The outer segment of an artificial finger has a nylon core and needs a strong joint at its base. This part is that joint. The datum is its pivot; y points to the back of the hand, z to the fingertip.

- Pivot: turns on a fixed 2.5 mm pin, in a channel 4.3 mm wide.
- A link, 1 mm thick, pulls on a fixed 2 mm pin at y = -1.5, z = 4.2 with up to 757 N.
- A return spring hooks on a second fixed 2 mm pin at y = 2.7, z = -2.1, and pulls with up to 36 N. Its wire is 0.9 mm.
- Link and hook pull in the middle of the width and swing as the joint bends by about 100°.
- The core takes this part's far end, with room up to z = 30. It passes on 49 N from the pad, 38.5 mm from the pivot.
- The same part serves all finger lengths. 1,000 a year.

Link and spring both pull in the middle plane, so one slit of 1.2 mm serves both and leaves each pin held on two sides. The part is 4 mm wide, which gives 0.15 mm of play on each side in the channel and cheeks of 1.4 mm beside the slit.

The link's 757 N presses its pin holes with about 150 MPa. That rules out the nylon of the core and suits aluminium 7075. The lug round this pin has a radius of 2.6 mm.

Beyond the joint a tang, 4.2 mm deep and 4 mm wide, runs into the core up to z = 24. At its root the 49 N on the pad bends it with about 100 MPa. It is straight and plain, so cores of every length can be glued on it.

The slit's floor slopes, to let link and hook swing while the tang stays solid. Profile, pivot and slit are milled from one side, and the two pin holes are made in a jig.

The part in CadQuery (millimetres):

```python
"""Fork."""

import math
import cadquery as cq

RUN_FIT = 0.03
PIN_FIT = 0.02
LEAD_IN = 0.3
CUTTER_R = 1.6
TIP_BEND = 20
SLIT_W = 1.2
MIDDLE_PIN_D = 2.5
PIN_D = 2
LEVER_R, LEVER_ANGLE = 4.5, 50  # the link's pin in the fork
HEEL_R = 3.4
HEEL_ANGLE = -38
HEEL_LUG_R = 2
FORK_W, FORK_HEEL_R, FORK_LUG_R, FORK_SHOULDER = 4, 3.2, 2.6, 11.6
FORK_SLIT_FLOOR = ((-6, 11.6), (8, 1.8))
TANG_FRONT, TANG_TOP = -1, 24


def polar(r, angle):
    return r * math.cos(math.radians(angle)), r * math.sin(math.radians(angle))


def heading(a, b):
    return math.degrees(math.atan2(b[1] - a[1], b[0] - a[0]))


def belt(plane, *circles):
    """The outline of a band drawn anticlockwise round circles (x, y, r); a negative r is a hollow."""
    lines = []
    for (x0, y0, r0), (x1, y1, r1) in zip(circles, circles[1:] + circles[:1]):
        nx, ny = polar(1, heading((x0, y0), (x1, y1)) - math.degrees(math.acos((r0 - r1) / math.dist((x0, y0), (x1, y1)))))
        lines.append(((x0 + r0 * nx, y0 + r0 * ny), (x1 + r1 * nx, y1 + r1 * ny)))
    outline = cq.Workplane(plane).moveTo(*lines[0][0])
    for (_, b), (c, _) in zip(lines, lines[1:] + lines[:1]):
        outline = outline.lineTo(*b)
        if math.dist(b, c) > 1e-6:
            outline = outline.tangentArcPoint(c, relative=False)
    return outline.close()


def lead_in_hole(body, diameter):
    """Bores through at each current point, with a chamfered mouth."""
    return body.cskHole(diameter, diameter + 2 * LEAD_IN, 90)


LEVER = polar(LEVER_R, 180 - LEVER_ANGLE - TIP_BEND)
HEEL = polar(HEEL_R, HEEL_ANGLE)


def fork_outline():
    front, r = LEVER[0] - FORK_LUG_R, CUTTER_R
    return belt("YZ", (0, 0, FORK_HEEL_R), (*HEEL, HEEL_LUG_R), (FORK_HEEL_R + r, 2, -r), (FORK_HEEL_R - 1, TANG_TOP - 1, 1), (TANG_FRONT + 1, TANG_TOP - 1, 1),
                (TANG_FRONT - r, FORK_SHOULDER + 3.5, -r), (front + 1, FORK_SHOULDER - 0.5, 1), (*LEVER, FORK_LUG_R))


fork = fork_outline().extrude(FORK_W / 2, both=True)

fork = fork.faces(">X").workplane(origin=(0, 0, 0))
fork = lead_in_hole(fork, MIDDLE_PIN_D + RUN_FIT)
fork = lead_in_hole(fork.pushPoints([LEVER, HEEL]), PIN_D - PIN_FIT)

# the slit, for the link and the spring's hook
slit = (
    cq.Workplane("YZ")
    .polyline([(-6, -5), (5, -5), *FORK_SLIT_FLOOR[::-1]])
    .close()
    .extrude(SLIT_W / 2, both=True)
)
fork = fork.cut(slit)

result = fork
```
